The coil former of a 400 V transformer insulates two windings from an earthed core and carries four terminals. From the centre leg's axis and the lower yoke's top: the leg is 32 x 60 mm (x, y), the outer legs' faces stand at x ±32, and the upper yoke fills z 48 to 64 over y ±30; the coil needs 44.5 mm of winding height and 13.4 mm of build beside the tube. Terminal prongs, 6 mm wide and at most 2.9 mm thick at 7.5 mm pitch, plug in from above at y ±33.2 between z 65 and 53, and 1.7 mm sleeved leads rise at x -3.75 and 18.75 on one side and ±11.25 on the other. A wire may pull a terminal upward with 50 N; resin is cured on the part, and 30,000 are needed yearly.

Everything hangs on one moulding in PA6-GF30 V0, which is stiff, flame-retardant and withstands the resin's cure. The bore is 32.4 x 60.5 mm at its waist and widens to both ends, where the two mould halves' cores draw out. Two slides form the winding space.

The flanges are 63 mm wide, 0.5 mm clear of each outer leg, and leave 44.6 mm for the coil. Inside the windows they are 0.3 mm thinner, so the bobbin stands 47.6 mm high in 48.

Guard walls rise past the upper yoke by 3.5 mm and stand between it and the terminals. Outside them, each side has a rack of eight pockets, closed round the prongs for 10 mm and open below the outer wall, so that a terminal can hook under it. Slots 3 mm wide divide the upper flange into fingers, and the leads rise between them. Ribs about 1 mm thick stiffen the fingers.

CAD program (FreeCAD, mm):

```python
"""Bobbin. The origin lies in the upper flange's top face; one half is built and mirrored."""

import math
import FreeCAD as App
import Part
from FreeCAD import Vector

DRAFT = 0.5  # on the deep moulded walls
SLOPE = math.tan(math.radians(DRAFT))
PLAY = 0.1
CORE_W, STACK = 96, 60
TONGUE = CORE_W / 3
WINDOW_H = CORE_W / 2
CORE_PLAY, STACK_PLAY = 0.4, 0.5
YOKE_SEAT = 0.3  # the flanges are thinner inside the windows
BOBBIN_H, BOBBIN_W, FLANGE_T = WINDOW_H - CORE_PLAY + 2 * YOKE_SEAT, 63, 1.8
BORE_W, BORE_L, BORE_R = TONGUE + CORE_PLAY, STACK + STACK_PLAY, 0.4
TUBE_W, TUBE_L, TUBE_R = 35.2, 63, 1.2
FLANGE_L, LOWER_R, UPPER_R = 96, 9, 1.5
PITCH, POCKETS, WIRE_SLOT = 7.5, 8, 3
GUARD_Y, GUARD_T, GUARD_H, GUARD_R = 30.5, 1.3, 19.6, 3
RACK_Y, RACK_WALL, RACK_RIB, RACK_FROM, RACK_TOP = 35.7, 1, 0.3, 7.3, 17.3
POCKET_BACK, POCKET_FRONT = GUARD_Y + GUARD_T - RACK_FROM * SLOPE, RACK_Y - RACK_WALL - PLAY
RIB_T, RIB_H, RIB_END, RIB_BLEND = 1.2, 3, 46.5, 2.5
NOTCH_X, NOTCH_H = 27.5, 1.2
APRON_W, APRON_H, APRON_STEP, GUSSET_END = 52, 4.5, 2.4, 42
TERM_Y = RACK_Y + RACK_RIB


def span(u0, u1, v0, v1, z0, z1, slope=SLOPE):
    """A block on a rectangle between its limits at z0, drawn in by the slope toward z1."""
    inset = abs(z1 - z0) * slope
    if z1 < z0:
        u0, u1, v0, v1 = u0 + inset, u1 - inset, v0 + inset, v1 - inset
        z0, z1, inset = z1, z0, -inset
    # the wedge narrows along y, so it is made lying down
    wedge = Part.makeWedge(u0, z0, -v1, -v1 + inset, u0 + inset,
                           u1, z1, -v0, -v0 - inset, u1 - inset)
    return wedge.rotated(Vector(0, 0, 0), Vector(1, 0, 0), 90)


def side_prism(points, half):
    """A prism on (y, z) points, reaching half to each side of x = 0."""
    corners = [Vector(-half, y, z) for y, z in points]
    return Part.Face(Part.makePolygon(corners + corners[:1])).extrude(Vector(2 * half, 0, 0))


def plan_prism(points, z0, z1):
    """A prism on (x, y) points, from z0 to z1."""
    corners = [Vector(x, y, z0) for x, y in points]
    return Part.Face(Part.makePolygon(corners + corners[:1])).extrude(Vector(0, 0, z1 - z0))


def row(count):
    """Positions along x, one pitch apart and centred."""
    return [(i - (count - 1) / 2) * PITCH for i in range(count)]


def end_edges(shape, y):
    """The upright edges at y."""
    return [e for e in shape.Edges
            if abs(e.CenterOfMass.y - y) < 0.01 and e.BoundBox.ZLength > 1]


def bore_section(z, grow):
    """The bore's rounded outline at z."""
    r = BORE_R + grow
    x, y = BORE_W / 2 - BORE_R, BORE_L / 2 - BORE_R
    arcs = [Part.makeCircle(r, Vector(cx, cy, z), Vector(0, 0, 1), a, a + 90)
            for cx, cy, a in ((x, y, 0), (-x, y, 90), (-x, -y, 180), (x, -y, 270))]
    edges = []
    for i, arc in enumerate(arcs):
        following = arcs[(i + 1) % 4]
        edges += [arc, Part.makeLine(arc.Vertexes[-1].Point, following.Vertexes[0].Point)]
    return Part.Wire(edges)


guard_out = GUARD_Y + GUARD_T
rack_w = POCKETS * PITCH + RIB_T

finger_rib = side_prism([(POCKET_FRONT, -FLANGE_T / 2), (RIB_END, -FLANGE_T / 2), (RIB_END, 0),
                         (RACK_Y, RIB_H), (RACK_Y, RACK_FROM)], RIB_T)
finger_rib = finger_rib.makeFillet(RIB_BLEND, [
    e for e in finger_rib.Edges
    if math.hypot(e.CenterOfMass.y - RACK_Y, e.CenterOfMass.z - RIB_H) < 0.01])
root = (RIB_T - PLAY) / 2
tip = root - (RIB_END - RACK_Y) * SLOPE
finger_rib = finger_rib.common(plan_prism(
    [(-root, POCKET_FRONT), (root, POCKET_FRONT), (root, RACK_Y),
     (tip, RIB_END), (-tip, RIB_END), (-root, RACK_Y)], -RACK_FROM, RACK_FROM))

# Guard wall against the upper yoke
guard = span(-BOBBIN_W / 2, BOBBIN_W / 2, GUARD_Y, guard_out, 0, GUARD_H)
guard = guard.makeFillet(GUARD_R, [
    e for e in guard.Edges if e.BoundBox.ZMin > GUARD_H - 0.1 and e.BoundBox.XLength < 0.1])

# Rack of pockets for the terminals' prongs, open below its outer wall
rack = span(-rack_w / 2, rack_w / 2, GUARD_Y + GUARD_T / 2, RACK_Y, RACK_TOP, 0, -SLOPE)
bobbin = guard.fuse(rack).removeSplitter()
pocket_w = PITCH - RIB_T
bobbin = bobbin.cut([span(x - pocket_w / 2, x + pocket_w / 2, POCKET_BACK, POCKET_FRONT,
                          RACK_FROM, RACK_TOP, -SLOPE) for x in row(POCKETS)])
sill_x = NOTCH_X - RACK_WALL
sills = [Part.makeBox(PITCH, PITCH, NOTCH_H + RACK_WALL, Vector(x, POCKET_BACK, 0))
         for x in (-sill_x - PITCH, sill_x)]
bobbin = bobbin.cut([
    Part.makeBox(pocket_w, PITCH, RACK_FROM, Vector(x - pocket_w / 2, POCKET_BACK, 0)).cut(sills)
    for x in row(POCKETS)])
bobbin = bobbin.cut([Part.makeBox(PITCH, FLANGE_L, NOTCH_H, Vector(x, -FLANGE_L / 2, 0))
                     for x in (-NOTCH_X - PITCH, NOTCH_X)])

# Upper flange, slotted into wire fingers
deck = Part.makeBox(BOBBIN_W, FLANGE_L / 2, FLANGE_T, Vector(-BOBBIN_W / 2, 0, -FLANGE_T))
mouth = WIRE_SLOT / 2
inner = mouth - (FLANGE_L / 2 - POCKET_BACK) * SLOPE
deck = deck.cut([plan_prism([(x - inner, POCKET_BACK), (x + inner, POCKET_BACK),
                             (x + mouth, FLANGE_L / 2), (x - mouth, FLANGE_L / 2)], -FLANGE_T, 0)
                 for x in row(POCKETS - 2)])
deck = deck.makeFillet(UPPER_R, end_edges(deck, FLANGE_L / 2))

# Lower flange
lower = Part.makeBox(BOBBIN_W, FLANGE_L / 2, FLANGE_T, Vector(-BOBBIN_W / 2, 0, -BOBBIN_H))
lower = lower.makeFillet(LOWER_R, end_edges(lower, FLANGE_L / 2))

# Flanges and fingers thin toward the coil's heads
rim = FLANGE_T - FLANGE_L / 2 * SLOPE
winding = side_prism([(0, FLANGE_T - BOBBIN_H), (FLANGE_L / 2, rim - BOBBIN_H),
                      (FLANGE_L / 2, -rim), (0, -FLANGE_T)], BOBBIN_W / 2)
relief = side_prism([(TERM_Y, 0), (FLANGE_L / 2, (TERM_Y - FLANGE_L / 2) * SLOPE),
                     (FLANGE_L / 2, 0)], BOBBIN_W / 2)
deck = deck.cut([winding, relief])
lower = lower.cut(winding)

tube_end = TUBE_W / 2 - TUBE_L / 2 * SLOPE
tube = plan_prism([(-TUBE_W / 2, 0), (TUBE_W / 2, 0),
                   (tube_end, TUBE_L / 2), (-tube_end, TUBE_L / 2)], -BOBBIN_H, 0)
tube = tube.makeFillet(TUBE_R, end_edges(tube, TUBE_L / 2))

# Stepped apron against the lower yoke
apron = span(-APRON_W / 2, APRON_W / 2, GUARD_Y, guard_out, -BOBBIN_H, -BOBBIN_H - APRON_H)
apron = apron.makeFillet(APRON_H - APRON_STEP - PLAY, [
    e for e in apron.Edges
    if e.BoundBox.ZMax < -BOBBIN_H - APRON_H + 0.1 and e.BoundBox.XLength < 0.1])
step = span(-NOTCH_X, NOTCH_X, GUARD_Y, guard_out, -BOBBIN_H, -BOBBIN_H - APRON_STEP)
apron = apron.fuse(step).removeSplitter()
bobbin = bobbin.multiFuse([deck, tube, lower, apron]).removeSplitter()

# Ribs along the fingers, up the rack and under the lower flange
rack_rib = side_prism([(RACK_Y, RACK_FROM), (TERM_Y, RACK_FROM),
                       (TERM_Y - PLAY, RACK_TOP), (RACK_Y, RACK_TOP)], RIB_T / 2)
gusset = side_prism([(TUBE_L / 2, -BOBBIN_H), (TUBE_L / 2, -BOBBIN_H - RIB_H),
                     (GUSSET_END, -BOBBIN_H)], RIB_T / 2)
ribs = [rib.translated(Vector(x, 0, 0))
        for x in row(POCKETS - 1) for rib in (finger_rib, rack_rib, gusset)]
bobbin = bobbin.multiFuse(ribs).removeSplitter()
bobbin = bobbin.fuse(bobbin.mirror(Vector(0, 0, 0), Vector(0, 1, 0))).removeSplitter()

flare = BOBBIN_H / 2 * SLOPE
bore = [Part.makeLoft([bore_section(-BOBBIN_H / 2, 0), bore_section(z, flare)], True, True)
        for z in (-BOBBIN_H, 0)]
for half in bore:
    bobbin = bobbin.cut(half)

# Seats for the yokes
for z in (0, -BOBBIN_H):
    bobbin = bobbin.cut(Part.makeBox(CORE_W, 2 * GUARD_Y, 2 * YOKE_SEAT,
                                     Vector(-CORE_W / 2, -GUARD_Y, z - YOKE_SEAT)))

result = bobbin.removeSplitter()
Part.show(result)
```
